A forklift's sliding mast carriage can draw out the battery's cradle. For that, a 20 mm pin is dropped through this part, which sits on the carriage, and into the cradle. Datum: the pin's axis, and the top of the cradle's pin block.

- The carriage's side plate has its outer face 61 inboard of the axis.
- The pin holds a stack of 55 between its collar and its locking balls. Block and cradle take 30 of it.
- In normal work the carriage travels 600 past the block, a stop and a wheel hood, none higher than the block's top. Nothing may touch.
- In normal work this same pin stands 56 outboard, where it locks the cradle to the leg. Its collar is 30 in diameter.
- Worst load: the reach cylinder stalls with 14.3 kN along the travel, shared by two pins, one on each side, 506 from the truck's middle. The cylinder pushes 260 off the middle, so the nearer pin takes up to 10.8 kN.
- 600 a year.

The pin nearer to the cylinder brings up to 14.3 × (506 + 260) / 1,012 = 10.8 kN, 61 from the side plate. The pin's stack leaves 25 above the block, and I use 20 for the ear and 3 for running clearance.

Laser-cut S355 plate of 20 mm suits that. The ear is 90 wide where it is welded on, so 10,800 × 61 over a section modulus of 27,000 mm³ gives 24 MPa. The hole is 21, which gives the pin 0.5 each way: it drops in by hand once the carriage has crept into line. The pin bears on it with 27 MPa.

Toward the tip the ear narrows to 50 and ends 28 beyond the axis. That keeps it 13 clear of the collar of the pin in its lock hole as it sweeps past. The outer corners are rounded to 20. The shape is symmetrical, so the same piece, turned round, serves both sides.

CAD program (FreeCAD, mm):

```python
"""Tow ear. It passes over the pin block, the cradle's stop and the wheel hood.
The origin lies on the pin's axis at the ear's underside, 3 above the block's top; y points outboard"""

import FreeCAD as App
import Part
from FreeCAD import Vector

LEG_GAP = 900
RAIL_H = 50
SHOE_Y = 534
TOW_Y = SHOE_Y - 28  # the cradle has one pin on each side, which stands in the lock hole or in the tow hole
LOCK_HOLE = 21
PIN_BLOCK_W = 50
EAR_T = 20
STAGE_STEP = 55
ROLLER_GAP = STAGE_STEP - RAIL_H
SIDE_Y = LEG_GAP / 2 - ROLLER_GAP

root, half = SIDE_Y - TOW_Y, PIN_BLOCK_W / 2
points = [(-45, root), (45, root), (half, half + 3), (-half, half + 3)]
outline = Part.makePolygon([Vector(x, y, 0) for x, y in points + points[:1]])
ear = Part.Face(outline).extrude(Vector(0, 0, EAR_T))

corners = [e for e in ear.Edges if e.BoundBox.ZLength > EAR_T / 2 and e.CenterOfMass.y > half]
ear = ear.makeFillet(20, corners)

result = ear.cut(Part.makeCylinder(LOCK_HOLE / 2, EAR_T))
Part.show(result)
```
